- Main shaft of a spring motor: a key winds it from above, and it turns a rudder below. Heights are from the motor floor's upper face.
- Bearings: 3.1 mm holes, from -0.5 to 0 and from 11.5 to 12.8.
- Spring core: bore 5.35 mm, from 0.35 to 6.9.
- Main gear: from 6.9 to 7.6, hole 4.84 mm with one flat 1.92 from the axis.
- Key sleeve from 13.2 up to 29 and rudder sleeve from -0.7 down to -10, both with a 2.4 mm square bore. Two opposite faces of each are pressed in 0.25 mm, at 19.5 to 26.5 and at -5.2 to -7.7.
- Torque 77 N mm at a full wind. The toy may be lifted by its key.
- Oiled, indoors. 50,000 needed yearly.

The shaft has to pass 77 N mm and stay put endwise with no added rings. Heading it from C10C wire makes the thick middle and thin ends in one piece with little waste. Only the gear's flat and the notches are milled.

The body is 5.4 mm across and knurled, to grip the core. It starts 0.15 mm above the floor. Above the gear a 3.7 mm shoulder stops 0.15 mm under the upper plate, so the plates themselves hold the shaft.

The gear sits on a 4.8 mm round with a flat at 1.9 mm, and metal is staked over it. Both ends are 2.4 mm squares, with 0.25 mm notches that lock the dented sleeves against pull.

The notched square is the weakest section, 1.9 x 2.4 mm: 77 / (0.22 x 2.4 x 1.9²) is about 40 MPa.

The model, in build123d:

```python
"""Arbor. Square and notched at both ends for key and rudder, knurled inside the spring core, and flatted under the main gear."""

import math
from build123d import *

GAP = 11.5
MAIN_T, MAIN_LEVEL = 0.7, 6.9
END_PLAY = 0.15
CHAMFER = 0.15
ARBOR_D, ARBOR_BODY, SQUARE, SQUARE_R = 3, 5.4, 2.4, 0.5
GEAR_SEAT, GEAR_FLAT, STAKE_H, STAKE_GROW, STAKE_STOCK = 4.8, 1.9, 0.3, 0.25, 0.48
ARBOR_STOP = 3.7  # the shoulder under the top plate
KEY_CRIMP = (19.5, 26.5)
DENT = 0.25
DENT_R = 1.5
RUDDER_CRIMP = (-7.7, -5.2)
KEY_FOOT = 13.2
KEY_NECK = 29
RUDDER_TOP = -0.7
RUDDER_NECK = -10
UP = (Align.CENTER, Align.CENTER, Align.MIN)
ARBOR_FOOT, ARBOR_TOP = RUDDER_NECK + 0.3, KEY_NECK - 0.5
DENT_RUN = math.sqrt(DENT * (2 * DENT_R - DENT))


def dents(face, span, width):
    """A flat hollow with round ends in each of two faces that lie so far out along x."""
    with BuildPart() as pair:
        with BuildSketch(Plane.XZ):
            with Locations((face - DENT + DENT_R, sum(span) / 2)):
                SlotCenterToCenter(max(span) - min(span) - 2 * DENT_RUN, 2 * DENT_R, rotation=90)
            split(bisect_by=Plane.YZ.offset(face + DENT), keep=Keep.BOTTOM)
        extrude(amount=width / 2, both=True)
        mirror(about=Plane.YZ)
    return pair.part


def gear_seat(grow=0):
    """The round with one flat that drives the main gear."""
    with BuildSketch() as face:
        Circle(GEAR_SEAT / 2 + grow)
        split(bisect_by=Plane.XZ.offset(-GEAR_FLAT - grow))
    return face.sketch


staked = True

with BuildPart() as arbor:
    with BuildSketch(Plane.XY.offset(ARBOR_FOOT)):
        RectangleRounded(SQUARE, SQUARE, SQUARE_R)
    extrude(amount=ARBOR_TOP - ARBOR_FOOT)
    chamfer(arbor.edges().group_by(Axis.Z)[0] + arbor.edges().group_by(Axis.Z)[-1], CHAMFER)
    for span in (KEY_CRIMP, RUDDER_CRIMP):
        add(dents(SQUARE / 2, span, ARBOR_D), mode=Mode.SUBTRACT)
    with Locations((0, 0, RUDDER_TOP)):
        Cylinder(ARBOR_D / 2, KEY_FOOT - RUDDER_TOP, align=UP)
    with Locations((0, 0, END_PLAY)):
        Cylinder(ARBOR_STOP / 2, GAP - 2 * END_PLAY, align=UP)
        Cylinder(ARBOR_BODY / 2, MAIN_LEVEL - END_PLAY, align=UP)
    with BuildSketch(Plane.XY.offset(MAIN_LEVEL)):
        add(gear_seat())
    extrude(amount=MAIN_T + (0 if staked else STAKE_STOCK))
    if staked:
        with BuildSketch(Plane.XY.offset(MAIN_LEVEL + MAIN_T)):
            add(gear_seat(STAKE_GROW))
        extrude(amount=STAKE_H)

result = arbor.part
```
